The top panel of a zither's sound box carries the bridges and must vibrate with them. Origin at the head/bass corner, x to the tail, y to the treble, in mm.
- Glued to a frame with this plan: (0,0), (448,0), (431.9,230); arc through (345,248) to (280,238); tangent arc to (223,239.1); (0,97).
- About 3.9 kN of compression along x, at x = 290, where it is 241 wide.
- The air inside must breathe through it. Two braces below leave x = 255 to 325 free.
- 23 tuning pins, 5 mm thread, tops leaning 12° to the head, pass into a block below: seven at x = 12.5 and 22 in turn, y = 30.9 to 79.5; sixteen 19 inside the diagonal edge, y = 88.6 to 210.1.
- 4 mm eyelets at (9,92), (100,150); 3 mm screws at x = 262.5 and 339.5, y = 11 and 219.
- Eight 6 mm frame dowels stand 1.7 mm into it, at (14,12), (75,10), (375,10), (414,40), (404,190), (370,224), (290,224) and (220,224).
- 30 to 70 % humidity; 3,000 a year.

A thin board sounds better, but this one also takes most of the string load. Birch plywood, 4 mm thick, serves both, and doesn't swell across its width as solid spruce would.

The air hole is 60 mm across, at x = 290, y = 115, 5 mm clear of each brace. Beside it 181 x 4 = 724 mm² remain, so the stress is 3,900 / 724 = 5.4 MPa. Plywood is weak in shear, so the rim of a round hole sees about four times that, some 22 MPa or more, against about 30 at which this plywood crushes along its face grain. The face grain must therefore run along x. That is the weak place, to be tested under lasting load.

The dowel holes are blind, 2 mm deep, so they don't show on top. The tuning pins pass through the same 4.4 mm holes as in the block, drilled after gluing so that they line up. Screws pass freely through 3.2 mm holes.

The board is routed 1 mm oversize, trimmed flush on the box, rounded 1 mm at the top edge and lacquered black.

CAD program (CadQuery, mm):

```python
"""Soundboard."""

from math import cos, radians, tan
import cadquery as cq

LENGTH, WIDTH = 448, 248
HEAD_W, TAIL_W = 97, 230
DIAGONAL, TAIL_SLANT = 32.5, 4
HORN_X, BULGE_X = 223, 345
WAIST = (280, 238)  # where the treble edge turns hollow
CORNER_R = 3
BOARD_EDGE_R = 1
BOARD_T = 4
DOWEL_HOLE = 6.1
DOWEL_IN_BOARD = 2
DOWELS = {"Pin block": [(14, 12), (220, 224)], "Tail block": [(414, 40), (404, 190)],
          "Bass rail": [(75, 10), (375, 10)], "Treble rail": [(290, 224), (370, 224)]}
SOUND_HOLE_D, SOUND_HOLE_X = 60, 290
EYELET_D = 4
EYELET_XS, EYELET_INSET = (9, 100), 9
NOTES = "G C F G A B C D E F G A Bb B C D E F G A Bb B C".split()
STRING_PITCH = 8.1
LEAN = 12  # the tuning pins lean away from the pull
PIN_PILOT = 4.4
PIN_ROWS, HEAD_PINS, HEAD_LEAD, PIN_INSET, PIN_LEAD = (12.5, 22), 7, 5, 19, 6
ACTION_X = 301
HOLDER_INSET = 1
HOLDER_SCREW = (38.5, 10)
SCREW_CLEAR = 3.2
MID = TAIL_W / 2
RISE = tan(radians(DIAGONAL))
TAIL_X = LENGTH - TAIL_W * tan(radians(TAIL_SLANT))
STRING_YS = [MID + (i - (len(NOTES) - 1) / 2) * STRING_PITCH for i in range(len(NOTES))]
ALL_DOWELS = [place for places in DOWELS.values() for place in places]


def across(y, y0, inset):
    """x at y on the line that runs inset inside the diagonal through (0, y0)."""
    return (y - y0 + inset / cos(radians(DIAGONAL))) / RISE


PINS = [(PIN_ROWS[i % 2], y + HEAD_LEAD) for i, y in enumerate(STRING_YS[:HEAD_PINS])]
PINS += [(across(y + PIN_LEAD, HEAD_W, PIN_INSET), y + PIN_LEAD) for y in STRING_YS[HEAD_PINS:]]
EYELETS = [(x, HEAD_W + x * RISE - EYELET_INSET / cos(radians(DIAGONAL))) for x in EYELET_XS]
HOLDER_SCREWS = [(ACTION_X + s * HOLDER_SCREW[0], y)
                 for y in (HOLDER_INSET + HOLDER_SCREW[1], TAIL_W - HOLDER_INSET - HOLDER_SCREW[1])
                 for s in (-1, 1)]


def outline():
    """Plan of the sound box."""
    horn = (HORN_X, HEAD_W + HORN_X * RISE)
    return (
        cq.Workplane("XY")
        .moveTo(*horn)
        .lineTo(0, HEAD_W)
        .lineTo(0, 0)
        .lineTo(LENGTH, 0)
        .lineTo(TAIL_X, TAIL_W)
        .threePointArc((BULGE_X, WIDTH), WAIST)
        .tangentArcPoint(horn, relative=False)
        .close()
    )


board = (
    outline()
    .extrude(-BOARD_T)
    .edges("|Z")
    .filter(lambda e: e.Center().x < HORN_X + 1)
    .fillet(CORNER_R)
    .faces(">Z")
    .edges()
    .fillet(BOARD_EDGE_R)
)

top = cq.Workplane("XY")
underside = cq.Workplane("XY", origin=(0, 0, -BOARD_T))

board = board.copyWorkplane(underside).pushPoints(ALL_DOWELS).circle(DOWEL_HOLE / 2).cutBlind(DOWEL_IN_BOARD)
for places, d in (([(SOUND_HOLE_X, MID)], SOUND_HOLE_D), (EYELETS, EYELET_D), (HOLDER_SCREWS, SCREW_CLEAR)):
    board = board.copyWorkplane(top).pushPoints(places).circle(d / 2).cutBlind(-BOARD_T)

pilot = cq.Workplane("XY").cylinder(4 * BOARD_T, PIN_PILOT / 2).rotate((0, 0, 0), (0, 1, 0), -LEAN).val()
pilots = cq.Workplane("XY").pushPoints(PINS).eachpoint(lambda loc: pilot.moved(loc))

result = board.cut(pilots)
```
